The barrel joins a lance's foam parts to its brass body and carries a sleeve that turns 90°. Forward from the body's shoulder, the nose is 22 mm in diameter to 8 mm and 21.7 to 22 mm. A notch for a 3 mm cross pin lies at 4 mm, 11 mm above the axis; an air flat underneath starts at 12.5. Inside, a 20.4 mm foam outlet must stop at 75 mm. Two blades, 10 mm wide and 9.3 over their outer faces, pass forward; their 4 mm tongues reach 10.2 mm to either side of the axis. The sleeve starts at 21 mm with a 28.1 mm bore, narrowing by 0.021 mm per mm, and a recess 30.6 mm across and 16.8 long that lets a 6 mm rib on the barrel's right, seen from behind, travel 90°. Its 3 mm pin crosses at 49 mm, 13.6 from the axis, and turns from the right to the top. A 23 x 2 mm O-ring gives friction. Loads: 5 N·m; 100 N at 129 mm. 20,000 yearly.

PA6-GF30 is stiff enough for the 100 N knock. Even if the sleeve pin's groove ran all round, the section there would have 535 mm³, and 8 N·m would give 15 MPa.

The barrel is 78 mm long and moulded along its axis, with a drafted bore that fits both lands of the nose. A 31 mm collar gives the cross pin material to sit in. That single pin holds the whole foam head, so a hammer and punch free it for service.

The 3 mm front wall stops the outlet. Its window, 10.2 x 9.3 mm, clamps the blades, and side slots let their tongues through. A 5 mm hole underneath, at 16 mm, meets the nose's flat and stays ahead of the collar and behind the sleeve, so air always gets in.

Outside, a groove 3.6 mm wide keeps the sleeve's pin captive over its 90°. A rib 6 mm wide fits the sleeve's recess and takes the stop torque instead of the pin. The O-ring sits on a 23.7 mm land at the front.

The part in OpenSCAD (millimetres):

```openscad
// Barrel. z runs forward from the body's shoulder, x points up and y to the right, seen from behind.
//
// Sizes ending in _X are places along the lance, falling toward the front; the shoulder lies at COLLAR_X.

$fn = 96;
eps = 0.01;

DRAFT = 0.6;
TAPER = 2 * tan(DRAFT);  // change of a moulded diameter along 1 mm
PIN_D = 3;
NOTCH_W = 3.2;
SLEEVE_PIN_L = 16;
LEAD_IN = 0.4;  // the 30 degree mouth of the blades' window
LEAD_IN_L = 0.7;
NOSE_D = 22;
COLLAR_D = 31;
COLLAR_X = -51;
COLLAR_L = 8;
COLLAR_PIN_X = -55;
COLLAR_PIN_Z = 11;
BARREL_D = 28;
SLEEVE_X = -72;
SLEEVE_PIN_X = -100;  // right through the sleeve's wall, at a tangent to the barrel
SLEEVE_PIN_Y = 13.6;
SLOT_W = 3.6;
BARREL_L = 78;
BARREL_END_WALL = 3;
FRICTION_D = 23.7;
FRICTION_L = 2.2;
AIR_X = -67;
AIR_D = 5;
STOP_D = 30.3;  // the barrel's stop rib
STOP_W = 6;
STOP_L = 16;
OUTLET_D = 20.4;
BLADE_T = 0.4;
BLADE_W = 10;
BLADE_GAP = 8.5;
TONGUE_W = 4;

step = BARREL_L - FRICTION_L;
floor_z = BARREL_L - BARREL_END_WALL;

function barrel_d(x) = BARREL_D - (COLLAR_X - COLLAR_L - x) * TAPER;

// A round piece, from the [diameter, z] points of its half section.
module revolved(points) {
    rotate_extrude()
        polygon([for (p = points) [p[0] / 2, p[1]]]);
}

// The groove in which the pin keeps the sleeve on, out to the given reach.
module pin_slot(reach) {
    r = SLEEVE_PIN_Y - NOTCH_W / 2;
    run = SLEEVE_PIN_L / 2;
    translate([0, 0, COLLAR_X - SLEEVE_PIN_X])
        linear_extrude(SLOT_W, center = true)
            polygon(concat(
                [for (i = [0 : $fn / 4]) let (a = 90 - i * 360 / $fn) [r * cos(a), r * sin(a)]],
                [[r, -run], [reach, -run], [reach, reach], [-run, reach], [-run, r]]
            ));
}

// The drafted stop rib; z counts from the sleeve's rear end, where the diameter is d.
module stop_rib(d, start, end) {
    draft = tan(1);
    wide = STOP_W / 2 - start * draft;
    narrow = wide - (end - start) * draft;
    intersection() {
        revolved([
            [BARREL_D - 2, start], [d - start * TAPER, start],
            [d - end * TAPER, end], [BARREL_D - 2, end]
        ]);
        translate([0, d, 0])
            rotate([90, 0, 0])
                linear_extrude(d)
                    polygon([[-wide, start], [wide, start], [narrow, end], [-narrow, end]]);
    }
}

module collar_pin() {
    translate([COLLAR_PIN_Z, 0, COLLAR_X - COLLAR_PIN_X])
        rotate([90, 0, 0])
            cylinder(d = PIN_D, h = COLLAR_D, center = true);
}

module window() {
    translate([0, 0, floor_z - eps])
        linear_extrude(BARREL_END_WALL + 2 * eps)
            intersection() {
                union() {
                    square([BLADE_W + 0.2, BLADE_GAP + 2 * BLADE_T], center = true);
                    square([TONGUE_W + 0.6, OUTLET_D + 1], center = true);
                }
                circle(d = OUTLET_D + 0.2);
            }
}

module lead_in() {
    mouth = [BLADE_W + 0.2 + 2 * LEAD_IN, BLADE_GAP + 2 * (BLADE_T + LEAD_IN)];
    inset = 2 * LEAD_IN_L * tan(30);
    hull() {
        translate([0, 0, floor_z - eps])
            linear_extrude(eps)
                square(mouth, center = true);
        translate([0, 0, floor_z + 2 * LEAD_IN_L])
            linear_extrude(eps)
                square([mouth[0] - 2 * inset, mouth[1] - 2 * inset], center = true);
    }
}

module air() {
    translate([0, 0, COLLAR_X - AIR_X])
        rotate([0, -90, 0])
            cylinder(d = AIR_D, h = BARREL_D);
}

difference() {
    union() {
        revolved([
            [NOSE_D + 0.25, 0], [COLLAR_D, 0], [COLLAR_D - 0.2, COLLAR_L - 0.5],
            [COLLAR_D - 1.2, COLLAR_L], [BARREL_D, COLLAR_L],
            [barrel_d(COLLAR_X - step), step], [FRICTION_D, step], [FRICTION_D, BARREL_L],
            [0, BARREL_L], [0, floor_z], [OUTLET_D + 0.2, floor_z]
        ]);
        translate([0, 0, COLLAR_X - SLEEVE_X])
            stop_rib(STOP_D, SLEEVE_X - COLLAR_X + COLLAR_L - 1, STOP_L);
    }
    collar_pin();

    // Window that clamps the blades on the foam outlet, with a lead-in and slots that pass their tongues; open air intake underneath; groove for the sleeve's pin
    window();
    lead_in();
    air();
    pin_slot(BARREL_D);
}
```
